This part closes the open top of a small square sample vessel, keeps splashes in and lets a puff of gas escape. Gloved fingers pull it straight off with 2 to 10 N and push it back on; a thumb may press on it with 60 N.

Take the vessel's rim as datum. The vessel is polycarbonate, 12.5 mm square outside within 0.07 mm, with 0.3 mm corners. Its rim has an outside chamfer, 0.25 mm in and 0.7 mm down, and an 11 mm square opening. The outside wall is plain for 16 mm below the rim. Fingers need 10 mm of that wall to hold the vessel.

Vessels stand in racks at 18 mm pitch with 15 mm of headroom above the rim. Use is at -20 to 40 °C, after electron-beam sterilising. Yearly need: 1,000,000.

With up to 0.07 mm of error on the vessel and as much on the cap, a close-fitting skirt would be loose or jam. This skirt is 13.5 mm square inside at its edge, 0.5 mm clear on each side, and four ribs do the gripping.

Each rib stands mid-side, where the 1 mm wall bows most easily, and overlaps the vessel by 0.15 mm. About half of that is left at the loose limit. Sloped ends centre the cap from 0.7 mm off. I estimate 31 N on the ribs, so 0.25 x 31 = 7.8 N to break away; the tightest pairs may pass 10 N, so a pull test decides.

The skirt is 4.5 mm deep, and the roof stops on the rim without sealing gas in. A half-round tab, 7.5 mm high and 1.4 to 1.5 mm thick, gives the grip. HDPE is stiff enough for the thumb, by estimate, yet lets the ribs' 0.2 mm undercut strip off a straight-pull mould core.

The model, in OpenSCAD:

```openscad
// Cap. The skirt's open edge is at z = 0; the vessel's rim meets the roof at z = CAP_DEPTH.

$fn = 96;

SIDE = 12.5;  // the vessel, outside
DRAFT = 0.5;  // the tab
CAP_SIDE = 15.5;
CAP_WALL = 1;
CAP_ROOF = 1.5;
CAP_DEPTH = 4.5;  // the roof lands on the rim
CAP_DRAFT = 1;
CAP_CORNER_R = 0.4;
CAP_EDGE_R = 0.1;
CAP_R = 0.3;  // inside corners and the root of the tab
CEILING_R = 0.2;
TAB_R = 7.5;
TAB_T = 1.5;
RIB_R = 1.3;
RIB_LEAD = 1.2;  // length of the ribs' lead-in
RIB_RELIEF = 0.6;  // depth of the ribs' lead-in
RIB_LAND = 0.4;  // the length that bears
RIB_BACK = 0.2;  // above it the ribs fall back, so that they bear where the skirt is springy
RIB_FALL = 0.5;
GRIP = 0.3;  // interference across each pair of ribs; half is left with cap and body each 0.07 off
CAP_H = CAP_DEPTH + CAP_ROOF;
eps = 0.01;

// A square block with drafted sides, round corners and a rounded top edge.
// The draft carries on below z = 0 by the given length.
module drafted_block(side, corner_r, h, edge_r, below = 0) {
    steps = 24;
    arc_x = corner_r - (h - edge_r) * tan(CAP_DRAFT) - edge_r / cos(CAP_DRAFT);
    c = side / 2 - corner_r;
    hull()
        for (x = [-c, c], y = [-c, c])
            translate([x, y, 0])
                rotate_extrude()
                    polygon(concat(
                        [[0, -below], [corner_r + below * tan(CAP_DRAFT), -below]],
                        [for (i = [0:steps])
                            let (a = CAP_DRAFT + (90 - CAP_DRAFT) * i / steps)
                            [arc_x + edge_r * cos(a), h - edge_r + edge_r * sin(a)]],
                        [[0, h]]
                    ));
}

// A round friction rib: lead-in, land and neck.
module rib() {
    crest = RIB_LEAD + RIB_LAND;
    rotate_extrude()
        polygon([
            [0, -2 * eps], [RIB_R - RIB_RELIEF, -2 * eps],
            [RIB_R - RIB_RELIEF, 0], [RIB_R, RIB_LEAD], [RIB_R, crest],
            [RIB_R - RIB_BACK, crest + RIB_FALL],
            [RIB_R - RIB_BACK, CAP_DEPTH + eps], [0, CAP_DEPTH + eps]
        ]);
}

// The room inside the cap, with a rib in the middle of each side.
module socket() {
    difference() {
        drafted_block(CAP_SIDE - 2 * CAP_WALL, CAP_R, CAP_DEPTH, CEILING_R, below = eps);
        for (a = [0:90:270])
            rotate([0, 0, a])
                translate([(SIDE - GRIP) / 2 + RIB_R, 0, 0])
                    rib();
    }
}

// The blade's section, with a rounded root on a foot that sinks into the roof.
module blade() {
    h = TAB_R + 1;
    top = TAB_T / 2 - h * tan(DRAFT);
    foot = TAB_T / 2 + 1.5 * CAP_R;
    offset(r = -CAP_R) offset(delta = CAP_R)
        polygon([
            [-foot, -CAP_ROOF / 2], [foot, -CAP_ROOF / 2], [foot, 0],
            [TAB_T / 2, 0], [top, h], [-top, h], [-TAB_T / 2, 0],
            [-foot, 0]
        ]);
}

// The half-round grip: a drafted blade with a rounded root, trimmed to the arc.
module tab() {
    intersection() {
        rotate([90, 0, 90])
            linear_extrude(CAP_SIDE, center = true)
                blade();
        rotate([90, 0, 0])
            cylinder(r = TAB_R, h = 2 * TAB_T, center = true);
    }
}

difference() {
    union() {
        drafted_block(CAP_SIDE, CAP_CORNER_R, CAP_H, CAP_EDGE_R);
        translate([0, 0, CAP_H])
            tab();
    }
    socket();
}
```
